Two casters of a 5 t cart hang on a beam that swings about a lengthwise pivot, and this part closes one half of the beam's open top and seats a damping spring. From the pivot's axis, the beam reaches 340 mm outward; its two webs, 15 mm thick, have inner faces 110 mm apart and top edges that drop below the spring's seat beyond 324 mm, its 15 mm bottom plate has its top 48 mm below the axis, and a 70 mm boss surrounds the pivot. The 70 mm spring sits 260 mm out and 16 mm above the axis, around a 20 mm peg that also ends the swing with an estimated blow of 37 kN straight down. A kerb can load a caster with 26 kN, 100 mm to the side of the beam's middle; each cart has two such parts, 120 a year.

Without a top the beam is an open trough and twists easily. The caster's load off the middle twists it with 26 kN × 100 mm = 2.6 kNm. Closed, its walls enclose about 125 × 64 mm, and the shear in 15 mm plate is only 2.6 × 10⁶/(2 × 125 × 64 × 15) = 11 MPa.

The part is a plain rectangle, 289 × 110 × 15 mm, laser cut from S355. It fits between the webs, starts at the boss's flank 35 mm from the pivot and ends at 324 mm.

The peg's blow sets the thickness and the steel. Taken as a simply supported strip 110 mm wide, less the hole, the plate sees 37,000 × 110/4 over 90 × 15²/6, or about 300 MPa. S235 would yield; S355 holds.

A 20.3 mm hole lets the peg pass through, so it can be welded from below and leave the spring's seat flat.

The model, in OpenSCAD:

```openscad
// Rocker top: x runs outward from the pivot's axis; z = 0 is the underside, 1 mm above that axis.

$fn = 96;

STRIP_Y = 260;
ROCKER_T = 15;
ROCKER_WEB_X = 55;
BOSS_D = 70;
ROCKER_TOP_YS = [BOSS_D / 2, 324];
SPRING_PEG_D = 20;

eps = 0.01;

difference() {
    translate([ROCKER_TOP_YS[0], -ROCKER_WEB_X, 0])
        cube([ROCKER_TOP_YS[1] - ROCKER_TOP_YS[0], 2 * ROCKER_WEB_X, ROCKER_T]);
    translate([STRIP_Y, 0, -eps])
        cylinder(d = SPRING_PEG_D + 0.3, h = ROCKER_T + 2 * eps);
}
```
